- Job: frame a camera window on a robot that is thrown onto hard floors. It guards the window's edge and covers the bond line without narrowing the view.
- Datum: the centre of the window, on the flat hull face around it.
- Window: 28.6 mm square, corner radius 8.5, flush with that face, bonded into a seat 29 mm square with corner radius 8.7.
- Clear view needed: the 25 mm square port behind the window, corner radius 7.
- Hull: four tapped M2 holes, 4 mm deep, at ±13.7 mm both ways.
- Room: the face lies in a recess 38 mm wide. Nothing may stand proud enough to catch on rubble.
- Environment: outdoors, wet, with knocks and grit.
- Quantity: 200 a year.

The frame has to cover a 29 mm seat and leave a 25 mm port open, so I make the opening 27 mm square. It laps the window by 0.8 mm along each side. The opening's 7 mm corner radius keeps metal around the screws.

The outside is 34 mm square, which leaves 2 mm to each side of the recess. Four countersunk M2 screws sit flush, so no head catches. About 0.8 mm of metal remains between each countersink and the rounded outer corner, the thinnest place.

I cut it by laser from 2 mm 6061-T6 sheet, countersink it and anodise it dark. The outline is flat, so it needs no tool of its own. At 2 mm, the countersinks go only about half way through the sheet, and it takes the knocks that would otherwise chip the window's edge.

CAD program (build123d, mm):

```python
"""Bezel."""

from build123d import *

CLEAR = {2: 2.4, 2.5: 2.9, 3: 3.4, 4: 4.5}  # clearance holes, ISO 273
BEZEL, BEZEL_R, BEZEL_T, VIEW, VIEW_R, BEZEL_SCREWS = 34, 4, 2, 27, 7, 27.4

with BuildPart() as bezel:
    with BuildSketch():
        RectangleRounded(BEZEL, BEZEL, BEZEL_R)
        RectangleRounded(VIEW, VIEW, VIEW_R, mode=Mode.SUBTRACT)
    extrude(amount=BEZEL_T)
    with Locations(Pos(0, 0, BEZEL_T)), GridLocations(BEZEL_SCREWS, BEZEL_SCREWS, 2, 2):
        CounterSinkHole(CLEAR[2] / 2, 1.12 * 2, BEZEL_T, 90)

result = bezel.part
```
